- Needed: 3,000 a year of the board between the two tiers of a flower stand. It carries four hanging vases and the whole upper tier.
- Datum: middle of the straight back line, on the board's underside. The front is −y.
- Below: eleven 6 mm columns, 119 mm from the datum, every 17° about the front, ending at z = 5 mm.
- Above: seven 6 mm columns, 63 mm out, every 28° about the front, starting at z = 3 mm.
- Vases: 41 mm body, 45° flare to a 49 mm rim, centred at (±33.7, −84.3) and (±81.3, −36.7). Each weighs 1.3 N with its contents.
- Each vase hangs by its flare and must tip 9° outward as it is lifted out.
- Shelf room: 280 × 140 mm.
- Load: 100 N down through the upper columns.
- Drips at every filling. No joint may show from above.
- Woodworking shop, no dies.

Holes and sockets crowd this board, so it needs a material without grain: moisture-resistant MDF, 8 mm thick. The half disc of 127 mm radius keeps 5 mm of board outside the lower columns.

The vase holes are 43 mm. Tipped 9°, the body needs 41/cos 9° + 6 × tan 9° = 42.5 mm, and paint closes the hole to about 42.8 mm. The 1 mm rounded edge is the seat for the flare.

All sockets are blind, 6.1 mm across and 5 mm deep, from both faces. That is more than the thickness in total, which works because the two rows are 56 mm apart. The thinnest wall, between each end upper socket and the straight back edge, is 63 × cos 84° − 3.05 = 3.5 mm below the rounded edge. Between a vase hole and an upper socket it is 4.4 mm.

The weakest section runs through a front vase hole, where 74 mm of board is left. With 100 N at mid-span between the end columns, it sees 4,240 / 784 = 5.4 MPa, against 20 MPa or more for MDF.

It is routed from the top, then turned over for the lower sockets.

The part in OpenSCAD (millimetres):

```openscad
// Middle plate.

$fn = 96;
RIM_FN = 360;
EDGE_FN = 24;
eps = 0.01;

PLATE_T = 8; // stock board, with both its pressed skins
PLATE_R = 127;
EDGE_R = 1;
CORNER_R = 1.5;
SOCKET_D = 6.1; // a stock drill that leaves room for glue
SOCKET_DEPTH = 5;
LOWER_ROW_R = 119;
LOWER_COUNT = 11;
LOWER_PITCH = 17;
UPPER_ROW_R = 63;
UPPER_COUNT = 7;
UPPER_PITCH = 28;
GLASS_HOLE_D = 43;
GLASS_ROW_R = 88;
GLASS_COUNT = 4;
GLASS_PITCH = 45;
GLASS_ROW_Y = -3;

// Places on an arc, from left to right, symmetric about the front.
function row(radius, count, pitch, centre_y = 0) = [
    for (i = [0 : count - 1])
        let (a = (i - (count - 1) / 2) * pitch)
            [radius * sin(a), centre_y - radius * cos(a)]
];

LOWER_ROW = row(LOWER_ROW_R, LOWER_COUNT, LOWER_PITCH);
UPPER_COLUMNS = row(UPPER_ROW_R, UPPER_COUNT, UPPER_PITCH);
LOWER_GLASSES = row(GLASS_ROW_R, GLASS_COUNT, GLASS_PITCH, GLASS_ROW_Y);

// Section through the board, with eased edges.
module board_section(width) {
    offset(r = EDGE_R, $fn = EDGE_FN)
        offset(delta = -EDGE_R)
            square([width, PLATE_T]);
}

// Outermost strip of the board, as wide as a corner round, eased outside only.
module rim_section() {
    intersection() {
        translate([-CORNER_R, 0]) board_section(2 * CORNER_R);
        square([CORNER_R + 1, PLATE_T]);
    }
}

// Cutter for a through hole that flares into its eased edges.
module glass_hole() {
    r = GLASS_HOLE_D / 2;
    rotate_extrude()
        difference() {
            translate([0, -eps]) square([r + EDGE_R, PLATE_T + 2 * eps]);
            translate([r, 0]) board_section(4 * EDGE_R);
        }
}

// A plate with its glass holes and eased edges, underside on z = 0.
module half_disc(radius, glasses) {
    // the corner rounds touch both the rim and the straight back
    corner_a = asin(CORNER_R / (radius - CORNER_R));
    corner_x = (radius - CORNER_R) * cos(corner_a);

    difference() {
        hull() {
            rotate([0, 0, 180 + corner_a])
                rotate_extrude(angle = 180 - 2 * corner_a, $fn = RIM_FN)
                    translate([radius - CORNER_R, 0]) rim_section();
            for (x = [-corner_x, corner_x])
                translate([x, -CORNER_R, 0])
                    rotate_extrude()
                        rim_section();
        }
        for (p = glasses)
            translate(p) glass_hole();
    }
}

difference() {
    half_disc(PLATE_R, LOWER_GLASSES);

    // sockets in the underside
    for (p = LOWER_ROW)
        translate([p[0], p[1], -eps])
            cylinder(d = SOCKET_D, h = SOCKET_DEPTH + eps);

    // sockets in the top
    for (p = UPPER_COLUMNS)
        translate([p[0], p[1], PLATE_T - SOCKET_DEPTH])
            cylinder(d = SOCKET_D, h = SOCKET_DEPTH + eps);
}
```
